- Backs the soft safety bumper at one end of a driverless truck. It comes off with the bumper when the battery is changed.
- Datum: point C on the centre line; angles from straight outward, heights from the floor.
- Bumper: 31 mm deep, bonded on between heights 42 and 98. Its outer face is R522 about C to ±34 degrees, then turns both corners to sides at y ±321.
- It stands on the chassis floor at height 30.
- Two welded posts, 28 wide, behind it at R488 and ±27 degrees, with M6 threads at height 109.
- A plastic skirt, inner face R509, is to be held by M4 standoffs 18 mm long at ±31 degrees, height 109.
- A unit up to 88 wide sits across the middle, from height 101 up.
- Two per truck, 600 a year.

The bumper needs an unbroken back that goes round both corners, or it wouldn't switch there. A laser-cut strip of 3 mm S235 is rolled to R491 outside, 31 mm within the bumper's face, and its ends are turned through corners of about 29 mm radius. The curve also stiffens a strip that would bend easily if it were straight.

The strip is 87 mm tall, from the chassis floor to height 117. The bonded bumper covers it up to 98, so every fastening lies above that, at 109, and can be reached without peeling anything off. Two 6.6 mm holes take the screws into the posts, and two M4 threads hold the skirt's standoffs, which span exactly from R491 to R509.

Across the middle 14 degrees the top is cut down to height 100, so the strip passes under the unit there. Holes are drilled after rolling, so that they keep their shape and place.

The model, in CadQuery:

```python
"""Bumper rail. x points outward; the origin lies at floor height, 46 outward of point C."""

import math
import cadquery as cq

ARC_X = -46  # centre of the front's plan arcs; the rear is its mirror image
NOSE_R = 512
NOSE_WALL = 3
SKIRT_SCREW_Z = 109
SKIRT_SCREW_ANGLES = (-31, 31)
SKIRT_STANDOFF = (4, 8, 18, 9)  # between skirt and bumper rail: thread, across flats, length, tapped depth
BAND_R = 522
BAND_HALF = 321
BAND_ARC = 34
BAND_FLAT = 3
BASE_Z = 24
BASE_T = 6
FLOOR_Z = BASE_Z + BASE_T
HOOP_R, HOOP_T, HOOP_TOP, HOOP_END = NOSE_R - NOSE_WALL - SKIRT_STANDOFF[2], 3, 117, 332  # the bumper rails
HOOP_NOTCH_ARC, HOOP_NOTCH_Z = 7, 100  # it passes under the unit across the middle
HOOP_POST_ANGLES = (-27, 27)
CLEAR = {3: 3.4, 4: 4.5, 5: 5.5, 6: 6.6, 8: 9}  # ISO 273 clearance holes


def polar(radius, angle):
    return radius * math.cos(math.radians(angle)), radius * math.sin(math.radians(angle))


def on_arc(radius, angle, z):
    """A place on the front's plan arc, with its z pointing outward and its x level."""
    x, y = polar(radius, angle)
    return cq.Plane(origin=(ARC_X + x, y, z), xDir=polar(1, angle + 90) + (0,), normal=polar(1, angle) + (0,))


def hoop_corner(inset):
    """The corner radius of a hoop that lies so far inside the band's outer face."""
    cos, sin = polar(1, BAND_ARC)
    return (BAND_HALF - BAND_R * sin - BAND_FLAT * cos) / (1 - sin) - inset


def hoop_outline(inset, end, z):
    """A hoop in plan, so far inside the band's outer face: front arc, two corners and two legs."""
    radius, corner, half = BAND_R - inset, hoop_corner(inset), BAND_HALF - inset
    cos, sin = polar(1, BAND_ARC)
    front_x, front_y = ARC_X + radius * cos, radius * sin
    flat_x, flat_y = front_x - BAND_FLAT * sin, front_y + BAND_FLAT * cos
    turn_x, turn_y = flat_x - corner * cos, flat_y - corner * sin  # centre of the corner
    mid_x, mid_y = polar(corner, (90 + BAND_ARC) / 2)
    return (
        cq.Workplane("XY", origin=(0, 0, z))
        .moveTo(end, -half)
        .lineTo(turn_x, -half)
        .threePointArc((turn_x + mid_x, -turn_y - mid_y), (flat_x, -flat_y))
        .lineTo(front_x, -front_y)
        .threePointArc((ARC_X + radius, 0), (front_x, front_y))
        .lineTo(flat_x, flat_y)
        .threePointArc((turn_x + mid_x, turn_y + mid_y), (turn_x, half))
        .lineTo(end, half)
        .close()
    )


SKIRT_STANDOFFS = [on_arc(HOOP_R, a, SKIRT_SCREW_Z) for a in SKIRT_SCREW_ANGLES]
RAIL_SCREWS = [on_arc(HOOP_R, a, SKIRT_SCREW_Z) for a in HOOP_POST_ANGLES]

outside = BAND_R - HOOP_R
rail = (
    hoop_outline(outside, HOOP_END, FLOOR_Z)
    .extrude(HOOP_TOP - FLOOR_Z)
    .cut(hoop_outline(outside + HOOP_T, HOOP_END, FLOOR_Z).extrude(HOOP_TOP - FLOOR_Z))
)
notch = (
    cq.Workplane("XY", origin=(ARC_X, 0, HOOP_NOTCH_Z))
    .polyline([(0, 0), polar(BAND_R, -HOOP_NOTCH_ARC), polar(BAND_R, HOOP_NOTCH_ARC)])
    .close()
    .extrude(HOOP_TOP - HOOP_NOTCH_Z)
)
rail = rail.cut(notch)
for diameter, places in ((CLEAR[6], RAIL_SCREWS), (SKIRT_STANDOFF[0], SKIRT_STANDOFFS)):
    for place in places:
        rail = rail.cut(cq.Workplane(place).circle(diameter / 2).extrude(2 * HOOP_T, both=True))

result = rail
```
